- The face of a robot's wrist to which users bolt their tools.
- Tool side: ISO 9409-1-125-6-M10, which means six M10 threads on Ø125, a Ø80 H7 centring bore and a Ø10 H7 pin hole.
- Datum: the wrist reducer's output face. The tool face lies 18 mm in front of it.
- Reducer output: Ø113.96, with twelve M8 threads, 16 mm deep, on Ø98.
- The reducer's fixed case is Ø132 and begins 10 mm behind the datum. A fixed housing, about Ø170, ends 23 mm behind it.
- For zeroing, a 6 mm pin must pass through to the housing, 74 mm from the axis.
- Load: 165 kg, centred 300 mm off the tool face and 200 mm to the side; 1,225 N m peak twist.
- Water spray and frequent tool changes; 300 a year.

Frequent tool changes wear threads and the pin hole, so the flange is 42CrMo4, turned from pre-hardened bar. It needs no heat treatment afterwards that could move the H7 bores. It is then drilled, tapped, reamed and blackened.

A Ø114 recess centres it on the reducer. Twelve M8 screws go in from the tool side, their heads sunk 10 mm so the face stays clear. The payload tilts the joint with 1,619 × 0.376 = 608 N m, or 4 × 608 / (12 × 0.098) = 2.1 kN on the worst screw.

Those screws sit 15° away from the tool threads. The M10 holes lie just outside the Ø114 recess, where the metal is 26 mm thick, so they stay blind and let no water in.

A Ø168 skirt runs 21 mm back over the reducer's case, with 2 mm all round, and stops 2 mm from the housing. It sheds spray from the reducer's seal. The zeroing hole passes through the skirt.

CAD program (build123d, mm):

```python
"""Tool flange. z points out toward the tool: the datum, the reducer's output face, is at z = 222, and the tool face at z = 240."""

import math
from collections import namedtuple
from build123d import *

Holes = namedtuple("Holes", "plane points d depth tapped sink through reamed", defaults=(False, None, False, False))
Bore = namedtuple("Bore", "plane steps fits opens", defaults=((), 0))  # opens: the diameter of the room under the last step
Cuts = namedtuple("Cuts", "faces bores holes grooves pockets", defaults=((), ()))  # grooves: a face and its O-ring; pockets: a face, an oblong and its depth
Turned = namedtuple("Turned", "start outside inside", defaults=((),))
Reducer = namedtuple("Reducer", "case flange case_holes carrier carrier_holes pilot hollow input")


def polar(radius, degrees):
    return radius * math.cos(math.radians(degrees)), radius * math.sin(math.radians(degrees))


def ring(circle, count, first=0):
    return [polar(circle / 2, first + 360 * k / count) for k in range(count)]


def grid(x, y):
    return [(x, y), (-x, y), (-x, -y), (x, -y)]


def top(z, x=0, y=0, turn=0):
    return Plane((x, y, z), (*polar(1, turn), 0), (0, 0, 1))


def under(z, x=0, y=0):
    return Plane((x, y, z), (1, 0, 0), (0, 0, -1))


def tapped(plane, points, d, depth, through=False):
    return Holes(plane, points, d, depth, True, None, through)


def drilled(plane, points, screw, depth, sunk=0):
    """Clearance holes for that screw, counterbored if sunk."""
    return Holes(plane, points, CLEARANCE[screw], depth, False, (COUNTERBORE[screw], sunk) if sunk else None, True)


def pin_seat(plane, at, depth, through=False):
    """A reamed hole for the mastering pin."""
    return Holes(plane, [at], MASTER_PIN, depth, through=through, reamed=True)


PITCH = {3: 0.5, 4: 0.7, 5: 0.8, 6: 1, 8: 1.25, 10: 1.5, 12: 1.75, 16: 2, 20: 2.5, 24: 3}
CLEARANCE = {3: 3.4, 4: 4.5, 5: 5.5, 6: 6.6, 8: 9, 10: 11, 12: 13.5, 16: 17.5, 20: 22}
COUNTERBORE = {5: 10, 6: 11, 8: 14.5, 10: 17.5, 12: 20, 16: 26}
SLIP = 0.04
GROOVE_W, GROOVE_DEPTH = 4, 2.3  # squeezes a 3 mm cord by 23%
EDGE = 0.5
LEAD_IN = 0.8
TAP_RUN_OUT = 3  # pitches of drilled hole under a blind thread
WRIST_LENGTH = 240
MASTER_PIN = 6
TWIST_PIN = polar(74, 101.25)
TWIST_REDUCER = Reducer((132, 10, 62), (159, 30, 46), drilled(under(30), ring(146, 16), 6, 16), (114, 66), tapped(under(0), ring(98, 12, 15), 8, 16), None,
                        [(0, 10), (23, 66)], Turned(11, [(22, 72.5), (15 - SLIP, 99)]))
TWIST_OUTPUT = 222
TOOL_FLANGE = Turned(201, [(168, 231), (160, WRIST_LENGTH)], [(136, 214), (114, TWIST_OUTPUT), (50, 232), (80, WRIST_LENGTH)])
TOOL_FLANGE_HOLES = drilled(top(WRIST_LENGTH), TWIST_REDUCER.carrier_holes.points, 8, 18, 10)
TOOL_SCREWS = tapped(top(WRIST_LENGTH), ring(125, 6), 10, 15)
TOOL_PIN = polar(62.5, 30)
TOOL_FLANGE_CUTS = Cuts([], [Bore(top(WRIST_LENGTH, *TOOL_PIN), [(10, 11)], (10,))], [TOOL_FLANGE_HOLES, TOOL_SCREWS, pin_seat(top(WRIST_LENGTH, turn=180), TWIST_PIN, WRIST_LENGTH - TOOL_FLANGE.start, True)])


def outline(corners):
    """A face through corners (x, y), or (x, y, radius) where the corner is rounded."""
    points, ends = [Vector(*corner[:2]) for corner in corners], []
    with BuildSketch(mode=Mode.PRIVATE) as sketch:
        with BuildLine():
            for k, (corner, point) in enumerate(zip(corners, points)):
                if len(corner) == 2:
                    ends.append((point, point))
                    continue
                a, b = ((points[i % len(points)] - point).normalized() for i in (k - 1, k + 1))
                half = math.radians(a.get_angle(b)) / 2
                reach, crown = corner[2] / math.tan(half), corner[2] / math.sin(half) - corner[2]
                ends.append((point + a * reach, point + b * reach))
                ThreePointArc(ends[-1][0], point + (a + b).normalized() * crown, ends[-1][1])
            for (_, start), (end, _) in zip(ends, ends[1:] + ends[:1]):
                Line(start, end)
        make_face()
    return sketch.face()


def oblong(width, height, radius):
    return outline([(x, y, radius) for x, y in grid(width / 2, height / 2)])


def disc(d):
    return Face(Wire.make_circle(d / 2))


def slab(plane, face, depth, edge=0, foot=0, draft=0):
    """The face, laid in the plane and extruded against its normal. edge rounds the rim in the plane, foot the other; draft widens it as it goes."""
    with BuildPart(mode=Mode.PRIVATE) as part:
        extrude(face, depth, dir=(0, 0, -1))
        if draft:
            walls = [f for f in part.faces() if abs(f.normal_at().Z) < 0.5]
            add(part.solid().draft(walls, Plane.XY, draft), mode=Mode.REPLACE)
        if edge:
            fillet(part.faces().sort_by(Axis.Z)[-1].edges(), edge)
        if foot:
            fillet(part.faces().sort_by(Axis.Z)[0].edges(), foot)
    return plane.location * part.part


def spun(profile, plane=Plane.XY):
    """A profile of (radius, z) revolved about the plane's normal."""
    with BuildPart(mode=Mode.PRIVATE) as part:
        revolve(Plane.XZ * outline(profile), Axis.Z)
    return plane.location * part.part


def stepped(start, steps):
    points = []
    for d, end in steps:
        points += [(d / 2, start), (d / 2, end)]
        start = end
    return points


def section(blank, edge=EDGE):
    """The half section of a turned piece, anticlockwise, with its outer corners broken."""
    end = blank.outside[-1][1]
    corners, points = stepped(blank.start, blank.outside) + stepped(blank.start, blank.inside or [(0, end)])[::-1], []
    for k, corner in enumerate(corners):
        here = Vector(corner)
        a, b = Vector(corners[k - 1]) - here, Vector(corners[(k + 1) % len(corners)]) - here
        broken = edge and corner[0] > 0 and b.cross(a).Z > 0 and min(a.length, b.length) > 2 * EDGE
        points += [tuple(here + way.normalized() * edge)[:2] for way in (a, b)] if broken else [corner]
    return points


def drill(*patterns):
    """Cuts holes into the piece being built. A thread has its tap drill's run-out under it."""
    for holes in patterns:
        steps = [holes.sink] if holes.sink else []
        steps.append((holes.d, holes.depth + holes.through * (2 * PITCH[holes.d] if holes.tapped else 1)))
        if holes.tapped:
            steps.append((holes.d - PITCH[holes.d], holes.depth + (TAP_RUN_OUT + holes.through) * PITCH[holes.d]))
        tool = spun([(0, 0), *((r, -z) for r, z in stepped(0, steps)), (0, -steps[-1][1])])
        add([holes.plane.location * Pos(*point) * tool for point in holes.points], mode=Mode.SUBTRACT)


def machine(cuts):
    """Cuts the bores, with a lead-in on each that fits, the O-ring grooves, the pockets and the holes."""
    for bore in cuts.bores:
        profile, start = [(0, 0)], 0
        for d, end in bore.steps:
            profile += [(d / 2 + LEAD_IN, -start), (d / 2, -start - LEAD_IN)] if d in bore.fits else [(d / 2, -start)]
            profile.append((d / 2, -end))
            start = end
        add(spun([*profile, (0, -start)], bore.plane), mode=Mode.SUBTRACT)
    for plane, (bore, cord) in cuts.grooves:
        add(slab(plane, (disc(bore + cord + GROOVE_W) - disc(bore + cord - GROOVE_W)).face(), GROOVE_DEPTH), mode=Mode.SUBTRACT)
    for plane, size, depth in cuts.pockets:
        add(slab(plane, oblong(*size), depth), mode=Mode.SUBTRACT)
    drill(*cuts.holes)


with BuildPart() as flange:
    revolve(Plane.XZ * outline(section(TOOL_FLANGE)), Axis.Z)
    machine(TOOL_FLANGE_CUTS)

result = flange.part
```
